On the nose of a cargo drone, a small shelf for a camera swings down by hand and is pinned level. It hangs between two of these parts, one at each side, fixed to the front of the battery box.

Measure from the box's flat front face and from the height of the shelf's pivot. The pivot, an M4 screw, is 15 mm in front of the face. The single locking pin, 5 mm across, goes through one side only, 29 mm in front, at the same height. Beside this part, behind a 0.8 mm washer, turns the shelf's 6 mm rib; the pin's grip is 15 mm over everything. The box is 1.5 mm sheet with 3.4 mm holes 6 mm above and below pivot height, for M3 × 6 screws from inside.

In a 3 g jolt each side carries 15 N, 61 mm beyond the pivot. Outdoor use, 400 a year.

The forces are light. The one locking pin holds both sides: 30 × 61 / 14 gives 131 N on it, and (30 × 61 + 15 × 15) / 12 gives 171 N on the upper box screw beside it. Thickness is set by the fixings instead.

The M3 screws enter the edge of the plate, so I take 8 mm of 6061-T6, which leaves 2.5 mm beside each thread. With washer and rib that makes 14.8 mm, inside the pin's 15 mm grip.

The profile is flat, so it is laser-cut. It reaches 36 mm from the box and tapers from 22 mm high at the face, where bending is greatest, to 12 mm at the rounded tip. The pivot and pin holes are reamed to 4.1 and 5.1 mm, because a laser-cut bore is too rough for a hand-pulled pin. Two M3 threads, 6 mm deep, go into the rear edge. Anodising finishes it.

CAD program (build123d, mm):

```python
"""Shelf bracket. The box's front face is at y = -178 and the pivot's height is z = 642; -y points forward, z up, and x = 0 is the middle of the thickness."""

from build123d import *

PITCH = {2.5: 0.45, 3: 0.5, 4: 0.7, 5: 0.8, 6: 1.0}
LATCH_PIN_D = 5
PIN_LOOSE = LATCH_PIN_D + 0.1
BOX_FRONT = -178
SHELF_PIVOT = (-193, 642)
SHELF_BRACKET_T = 8
SHELF_BRACKET_H = 20
SHELF_BOLT_ZS = (-6, 6)
SHELF_PIVOT_D = 4.1
SHELF_LOCK_Y = -207
HANGING = (Align.CENTER, Align.CENTER, Align.MAX)


def seat(at, normal):
    """A place on a face, with z out of it: for a hole, and for the screw that goes in it."""
    return Plane(origin=at, z_dir=normal).location


def drill(places, d, depth):
    with Locations(*places):
        Cylinder(d / 2, depth, align=HANGING, mode=Mode.SUBTRACT)


def tap(places, d, depth):
    """A blind thread, with three pitches of core hole under it."""
    drill(places, d, depth)
    drill(places, d - PITCH[d], depth + 3 * PITCH[d])


y, z = SHELF_PIVOT
with BuildPart() as bracket:
    with BuildSketch(Plane.YZ) as side:
        h = SHELF_BRACKET_H / 2
        Polygon((SHELF_LOCK_Y - 7, z - h + 4), (BOX_FRONT, z - h - 1), (BOX_FRONT, z + h + 1), (SHELF_LOCK_Y - 7, z + h - 4), align=None)
        fillet(side.vertices().sort_by(Axis.X)[:2], 5)
    extrude(amount=SHELF_BRACKET_T / 2, both=True)
    drill([seat((SHELF_BRACKET_T / 2, y, z), (1, 0, 0))], SHELF_PIVOT_D, SHELF_BRACKET_T)
    drill([seat((SHELF_BRACKET_T / 2, SHELF_LOCK_Y, z), (1, 0, 0))], PIN_LOOSE, SHELF_BRACKET_T)
    tap([seat((0, BOX_FRONT, z + v), (0, 1, 0)) for v in SHELF_BOLT_ZS], 3, 6)

result = bracket.part
```
